Two arms reach forward through the front of a pipetting workstation's column and carry its head. In mm, y forward from the saddle they are fixed to, z up from the carriage floor.
- Saddle: M5 screws at z 10.5, 58.5 and 106.5 enter 9.5 deep. A ledge 1.5 deep on its face, at z 117, takes upward thrust.
- Floor below and bridge above, 117 apart: M5 screws at y 89 and 153 enter 9.5 from below and 8 from above.
- Hood across the front, its inner face at y 166.5: one M4 screw at z 58.5 enters 6.5 deep.
- Column slots are 19 wide, centred on the arms.
- One arm holds an M8 x 1 sensor, 22 long, looking sideways at the piston drive, at y 94, z 40.
- Picking up tips pushes the head up with 1,000 N at y 121, half on each arm. The nozzles must stay level.
- 400 a year.

An arm is a short cantilever that must hardly bend, and it has to pass a 19 mm slot. So it is thin and tall: a plate 12 mm thick, 117 high and 166.5 long, with 3.5 mm free on each side in the slot.

At the saddle, allowing for the screw holes, 500 x 121 / 25,800 = 2.3 MPa. The head end rises about 500 x 121³ / (3 x 69,000 x 1,600,000) = 0.003 mm by bending and, as the arm is so short and tall, another 1.2 x 500 x 121 / (26,000 x 1,404) = 0.002 mm by shear. That makes 0.005 mm, so the arm's own flexing hardly tilts the nozzles.

The height also spares the screws. If the lowest one alone held the arm against tipping about its top edge, it would take 60,500 / 106.5 = 568 N. The top edge bears up against the saddle's ledge, so the screws need not set its height.

I mill it from aluminium 6061-T6 and anodise it. The threads for screws are blind and centred in the edges. The sensor's thread goes right through, so the same part fits left and right.

CAD program (CadQuery, mm):

```python
"""Arm. z is up from the carriage floor; y points backward here, with the saddle's face at y = 58."""

import cadquery as cq

PITCH = {4: 0.7, 5: 0.8}
SHEET = 1.52
HEAD_Y = -63
BLOCK_Z = 237
BLOCK_H = 53
SEAL_PLATE_H = 16
SEAL_Z = BLOCK_Z + BLOCK_H
FLOOR_Z = SEAL_Z + SEAL_PLATE_H
BLOW_OUT = 2
EJECT = 13
SLAT_Z = FLOOR_Z + BLOW_OUT + EJECT
SLAT_T = 1.9
PISTON_PLATE, PISTON_PLATE_Z = (110, 76, 10), SLAT_Z + SLAT_T
PLATE = 12
ARM_Z = FLOOR_Z + PLATE
ARM_TOP = 435
FLOOR_Y = (-110, -8)
ARM_FRONT = FLOOR_Y[0] + SHEET
SADDLE_Y = 58
RAM_Z, RAM_Y = PISTON_PLATE_Z + PISTON_PLATE[2], (-81, -29)
RAM_VANE = 25
SENSOR_M = 8

ARM_H = ARM_TOP - ARM_Z


def row(count, step, middle=0):
    return [middle + step * (k - (count - 1) / 2) for k in range(count)]


def tapped_holes(part, face, spots, m, length, grip):
    depth = length - grip + 2 * PITCH[m]
    return (
        part.copyWorkplane(face)
        .pushPoints(spots)
        .hole(m, depth)
        .copyWorkplane(face)
        .pushPoints(spots)
        .hole(m - PITCH[m], depth + 3 * PITCH[m])
    )


back = cq.Workplane("ZX", origin=(0, SADDLE_Y, 0))
bottom = cq.Workplane("YX")
top = cq.Workplane("XY", origin=(0, 0, ARM_H))
front = cq.Workplane("XZ", origin=(0, ARM_FRONT, 0))
side = cq.Workplane("YZ", origin=(PLATE / 2, 0, 0))

arm = cq.Workplane("XY").box(PLATE, SADDLE_Y - ARM_FRONT, ARM_H, centered=(True, False, False))
arm = arm.translate((0, ARM_FRONT, 0))

# Arm screw
arm = tapped_holes(arm, back, [(z, 0) for z in row(3, 48, ARM_H / 2)], 5, 16, 6.5)
# Floor screw
arm = tapped_holes(arm, bottom, [(y, 0) for y in row(2, 64, HEAD_Y)], 5, 16, 6.5)
# Bridge screw
arm = tapped_holes(arm, top, [(0, y) for y in row(2, 64, HEAD_Y)], 5, 20, PLATE)
# Hood screw
arm = tapped_holes(arm, front, [(0, ARM_H / 2)], 4, 8, SHEET)

# Piston drive sensor
arm = (
    arm.copyWorkplane(side)
    .pushPoints([(RAM_Y[1] - 7, RAM_Z + RAM_VANE - ARM_Z)])
    .hole(SENSOR_M)
)

result = arm
```
